A roof-support canopy has a hollow wing on each side that presses on the rock. This is the wing's bottom plate. The datum is the middle of its inner end, x outward.

- Below, it is welded to two upright 20 mm plates, at x = 0 to 20 and 260 to 280.
- Above stand two 20 mm ribs, centred 191 mm either side of the middle at x = 0 and closing in by 6.5° each.
- The ribs carry a 15 mm top plate, 75 mm above the floor at x = 0 and falling outward by 3°. It is 810 mm long.
- A 90 mm tube closes the tip, its axis at x = 755.
- The roof presses with 218 kN, spread along the top plate.
- Wet; 20 a year.

Beyond the second upright the wing is a cantilever, and this plate is its lower flange, in compression. The load outside x = 280 gives 218 / 810 × 530² / 2 = 38 kNm. Flange and top plate are 73 mm apart there, so the floor carries about 520 kN. At 346 mm wide and 10 mm thick that is 150 MPa, without counting the ribs. S355, which yields at 355 MPa, takes that.

An uneven roof can bear on the tip alone, and for that the floor as drawn is too thin: 218 × 530 = 116 kNm puts about 1580 kN and 460 MPa in it. Before it is made it must go to 16 mm thick. The flanges are then 76 mm apart and the floor sees about 275 MPa; the wing sits 6 mm higher on its uprights.

The moment fades toward the tip, so the plate narrows with the ribs, from 410 to 248 mm. It stays about 4 mm outside them at the root, a ledge for the weld. It ends at 710 mm, where it meets the side of the tube.

Flat plate needs only cutting and paint. Three 18 mm holes lie on the centre line in the outer half.

The model, in OpenSCAD:

```openscad
// Cap floor.

$fn = 96;

beam_x = 550;
cap_x = 1305;
cap_l = cap_x - 45 - beam_x;
cap_half = 205;
cap_taper = 6.5;

floor_t = 10;
hole_d = 18;
hole_xs = [460, 540, 620];

eps = 0.1;

module cap_plan(length) {
    root = cap_half;
    tip = cap_half - length * tan(cap_taper);
    polygon([[0, -root], [length, -tip], [length, tip], [0, root]]);
}

module holes(d, xs) {
    for (x = xs)
        translate([x, 0, -eps])
            cylinder(d = d, h = floor_t + 2 * eps);
}

module cap_floor() {
    difference() {
        linear_extrude(floor_t)
            cap_plan(cap_l);
        holes(hole_d, hole_xs);
    }
}

cap_floor();
```
